Two of these limit how far a prosthetic wrist turns, so that the cable inside is not wound up. One stands in a fixed plate, the other in a disc that turns above it, each at 19 mm from the axis. The facing surfaces are 2.5 mm apart. Both carriers are 6061 aluminium; the disc is only 2.5 mm thick, and nothing may stand out behind it. A twist of 5 N m can arrive at the stop, which is 263 N sideways on each pin. The wrist must turn at least 165° each way. With 800 hands a year, 1,600 pins are needed.

A thin pin gives more travel, but a thin seat would crush the aluminium, so the pin has two diameters. The working end is 1.96 mm across. Two such pins at 19 mm radius block 12° of the circle and leave 174° each way.

It stands 2 mm high and clears the opposite face by 0.5 mm. The load acts 1.25 mm above the shoulder, so bending is 263 × 1.25 / 0.74 = 445 MPa. Pre-hardened 42CrMo4 carries that without later heat treatment.

The seat is 4.04 mm across for a press fit in a 4 mm hole, and 2.4 mm long, so it stays inside the disc. The chamfers at its ends leave 2 mm of that to bear, so the peak pressure on its wall is about 275 MPa. That is as much as the aluminium's yield in tension, but the wall of a hole stands about 385 MPa in bearing. A straight 2 mm pin would reach about 440 MPa and pass that too. Both diameters are turned in one go, with 0.2 mm chamfers.

The model, in FreeCAD:

```python
"""Stop pin."""

import FreeCAD as App
import Part
from FreeCAD import Vector

FIRM_PRESS = 0.04
RUN = 0.04  # taken off the working end's 2 mm
FINE_LEAD = 0.2  # lead-in chamfers
DOWEL_D = 2
WRIST_STOP_H = 2
STOP_SEAT_D, STOP_SEAT_L = 4, 2.4

seat = Part.makeCylinder((STOP_SEAT_D + FIRM_PRESS) / 2, STOP_SEAT_L, Vector(0, 0, -STOP_SEAT_L))
seat = seat.makeChamfer(FINE_LEAD, [e for e in seat.Edges if isinstance(e.Curve, Part.Circle)])

stop = Part.makeCylinder((DOWEL_D - RUN) / 2, WRIST_STOP_H)
stop = stop.makeChamfer(FINE_LEAD, [e for e in stop.Edges if e.CenterOfMass.z > WRIST_STOP_H - 0.01])

pin = seat.fuse(stop).removeSplitter()

result = pin
Part.show(result)
```
